We make our own centrifugal impeller for an air shower and need its blade: twelve per impeller, one impeller per cabin, 300 cabins a year, so 3600 blades.

The impeller is 300 mm in diameter and turns at 2750 rpm (288 rad/s), anticlockwise seen from the shroud. Each blade stands between a flat back disc, 2 mm thick, and a flat front shroud, 1.5 mm thick, with 32 mm between their facing sides. Both are weldable aluminium sheet, and may be cut to suit the blade. The shroud is flat from radius 106.5 mm outward.

Measured from the tangent, the blade should stand at 23° at its inner edge, near radius 107 mm, and at 40° at its tip, just inside radius 150 mm. It leans backward.

All twelve must sit at the same angle and pitch without a fixture, because the impeller is balanced afterwards. The blade also has to place the shroud over the disc. It runs in prefiltered air at -5 to 45 °C.

A single arc meets both angles. With 23° near radius 107 and 40° near 149, its radius comes to 340 mm, so the blade is a plain rolled strip about 77 mm long and 32 mm wide. It is laser cut from 1.5 mm 5052, which welds to the disc and shroud, then rolled and tumbled to take off the burrs.

Tabs replace a fixture. Two on the disc side, 41 mm apart, fix place and angle; one on the shroud side centres the shroud. Each is 8 mm long and as high as the sheet it enters, 2 mm and 1.5 mm, so it ends flush for welding.

The blade weighs about 10 g with its centre at radius 125 mm, so it pulls outward with 0.010 x 0.125 x 288² = 104 N. Only the tabs hold it, and the single shroud tab takes half of the pull, so the blade bends most along its length, over that tab. Each half of the blade pulls with 52 N at 19.3 mm from the middle, and its disc tab holds 26 N at 20.7 mm. This leaves 52 x 19.3 - 26 x 20.7 = 465 N mm on a modulus of 32 x 1.5²/6 = 12 mm³, or about 39 MPa. Even if only the half of the width next to the shroud took it, that would be 78 MPa, and 5052 softened by welding yields at about 90 MPa. Thicker sheet would only add weight to balance.

The part in OpenSCAD (millimetres):

```openscad
// Impeller blade. A rolled strip about the origin, with tabs on both edges.
// The origin is the centre of its arc; the impeller's axis lies 245 mm from it, at 23 degrees.
// The tip is at 0 degrees, and z = 0 on the disc's face, with the shroud above.

$fn = 1440;

T_PLATE = 2;
BLADE_WIDTH = 32;
T_BLADE = 1.5;
BLADE_R = 340;
BLADE_ARC = [10, 23];
TAB = 8;
DISC_TABS = [3, 10];
SHROUD_TABS = [6.5];

eps = 0.01;
half = TAB / 2 / BLADE_R * 180 / PI;

// A wedge from the origin out past the blade, arc degrees wide.
module wedge(start, arc, z, high) {
    far = 1.1 * BLADE_R;
    translate([0, 0, z])
        linear_extrude(high)
            polygon([
                [0, 0],
                far * [cos(start), sin(start)],
                far * [cos(start + arc), sin(start + arc)]
            ]);
}

module ring() {
    translate([0, 0, -T_PLATE - 1])
        linear_extrude(T_PLATE + BLADE_WIDTH + T_BLADE + 2)
            difference() {
                circle(BLADE_R);
                circle(BLADE_R - T_BLADE);
            }
}

intersection() {
    ring();
    union() {
        wedge(0, BLADE_ARC[1] - BLADE_ARC[0], 0, BLADE_WIDTH);
        for (angle = DISC_TABS)
            wedge(angle - half, 2 * half, -T_PLATE, T_PLATE + eps);
        for (angle = SHROUD_TABS)
            wedge(angle - half, 2 * half, BLADE_WIDTH - eps, T_BLADE + eps);
    }
}
```
